Where a hoist's ram enters the underside of its lifting arm, the joint is in full view of the operator. A trim ring is wanted to finish it.

- The ram is chromed steel, 49.96 mm in diameter. It bears inside the arm, so the ring carries nothing but itself.
- The arm's boss is 108 mm across, and its flat underside is the datum. The ring sits against it on the ram.
- With the head lowered, the top of the hoist's column is 58 mm below the datum. The ram can then sink 6 mm further while the arm stays. The ring goes with it and must not touch the column.
- It must be possible to fit and free the ring with a hand tool, from the side.
- Clean room air, no heat.
- Make 20 a year.

The ring only has to look finished, stay where it is put and keep off the column. It is turned from 6061-T6 and painted. At about 70 g it needs little to hold it, so one M4 set screw at half height is enough, reached from the side.

The bore is 50.1 mm, 0.14 mm over the ram, so the ring slides on by hand without scraping the chrome. The set screw may mark the ram, but this length of it never enters the column, so no bearing runs over the mark.

The outside is 70 mm, well inside the 108 mm boss. At 14 mm high, the ring still clears the column by 58 − 6 − 14 = 38 mm when the ram has sunk fully. Both outer edges have a 1.5 mm chamfer.

CAD program (CadQuery, mm):

```python
"""Ram collar."""

import cadquery as cq

RAM_D = 50

outside = 70
bore = RAM_D
high = 14

ring = (
    cq.Workplane("XY")
    .circle(outside / 2)
    .circle((bore + 0.1) / 2)
    .extrude(high)
    .edges(cq.selectors.RadiusNthSelector(-1))
    .chamfer(1.5)
)

cross_drill = cq.Workplane("XZ", origin=(0, 0, high / 2)).circle(4 / 2).extrude(-outside)

result = ring.cut(cross_drill)
```
